Please design the hollow gear that passes the base motor's drive to the reducer's two cranks. It turns round a fixed cable pipe, 52 mm in outside diameter.

Heights are from its lower end. Two ball bearings, 60 x 78 x 10 mm, carry it at 0 to 10 and 51 to 61. The two crank gears have 32 teeth of module 1.5, stand 60 mm from the axis and reach from 10.5 to 21. The drive comes in through a bought, finished wheel, 177 mm across, with a plain 64 mm bore; it sits at 36 to 48.

Peak torque is 55 N m, at up to 970 rpm, in grease. Yearly need: 1,500.

A 60 mm centre distance with 32-tooth mates of module 1.5 leaves 48 teeth here. The peak puts 55/0.036/2 = 765 N on each mesh. Over 10 mm of shared width that is 765/(10 × 1.5) = 51 MPa before the tooth-form factor, easy for case-hardened 16MnCr5.

The blank is turned from hollow bar and hobbed. The neck above the teeth is 68 mm, just under their root diameter, so the hob runs out freely before the big wheel goes on.

That wheel is pressed against the neck's shoulder, on a ground seat of 64.06 mm. The 0.06 mm of interference gives about 27 MPa. With a friction of 0.1 over 11 mm it holds 27 × π × 64²/2 × 11 × 0.1 = 190 N m, over three times the peak.

The 54 mm bore clears the pipe by 1 mm all round and leaves 3 mm of wall under the ground 60 mm journals.

The model, in CadQuery:

```python
"""Centre gear."""

import math
import cadquery as cq

LEAD = 0.5
BACKLASH = 0.03

MODULE, COUNT = 1.5, 48
CENTRE_SMALL = (11, 22)
CENTRE_LARGE = (36, 48)
TIP = MODULE * (COUNT + 2)
WHEEL_BORE = 64  # a piece of its own, so that the hob runs out of the small teeth
SEAT = WHEEL_BORE + 0.06


def polar(radius, angle):
    return radius * math.cos(math.radians(angle)), radius * math.sin(math.radians(angle))


def half_gap(count, radius, backlash):
    """Half the angle of the gap between two teeth at a radius, which is counted in modules."""
    involute = lambda angle: math.tan(angle) - angle
    pressure = math.acos(min(count / 2 * math.cos(math.radians(20)) / radius, 1))
    return math.degrees((math.pi / 2 + backlash) / count - involute(math.radians(20)) + involute(pressure))


def tooth_gaps(module, count, z0, z1, backlash=BACKLASH):
    """The gaps of involute spur teeth of 20 degrees from z0 to z1, with a gap on +x."""
    pitch_r, step = module * count / 2, 360 / count
    root, tip = pitch_r - 1.25 * module, module * (count + 2) / 2 + 0.1
    start = root + 0.3 * module
    radii = (start, pitch_r, tip)
    angles = [half_gap(count, r / module, backlash) for r in radii]
    foot = angles[0] - math.degrees(0.15 * module / root)

    gaps = cq.Workplane("XY", origin=(0, 0, z0)).circle(tip + 0.1).moveTo(*polar(root, foot))
    for k in range(count):
        up = [polar(r, k * step + a) for r, a in zip(radii, angles)]
        down = [polar(r, (k + 1) * step - a) for r, a in zip(radii, angles)]
        gaps = (
            gaps.lineTo(*up[0])
            .threePointArc(up[1], up[2])
            .lineTo(*down[2])
            .threePointArc(down[1], down[0])
            .lineTo(*polar(root, (k + 1) * step - foot))
            .lineTo(*polar(root, (k + 1) * step + foot))
        )
    return gaps.close().extrude(z1 - z0)


# Half section (radius, z), with the chamfers of the outer corners and the bore
profile = [
    (27 + LEAD, 0),
    (30 - LEAD, 0), (30, LEAD),
    (30, 10),
    (32.5 - 0.4, 10), (32.5, 10 + 0.4),
    (32.5, CENTRE_SMALL[0]),
    (TIP / 2 - LEAD, CENTRE_SMALL[0]), (TIP / 2, CENTRE_SMALL[0] + LEAD),
    (TIP / 2, CENTRE_SMALL[1] - LEAD), (TIP / 2 - LEAD, CENTRE_SMALL[1]),
    (34, CENTRE_SMALL[1]),
    (34, CENTRE_LARGE[0] - LEAD), (34 - LEAD, CENTRE_LARGE[0]),
    (SEAT / 2, CENTRE_LARGE[0]),
    (SEAT / 2, 51 - LEAD), (SEAT / 2 - LEAD, 51),
    (30, 51),
    (30, 61 - LEAD), (30 - LEAD, 61),
    (27 + LEAD, 61), (27, 61 - LEAD),
    (27, LEAD),
]

gear = cq.Workplane("XZ").polyline(profile).close().revolve(360, (0, 0), (0, 1))
gear = gear.cut(tooth_gaps(MODULE, COUNT, *CENTRE_SMALL))

result = gear
```
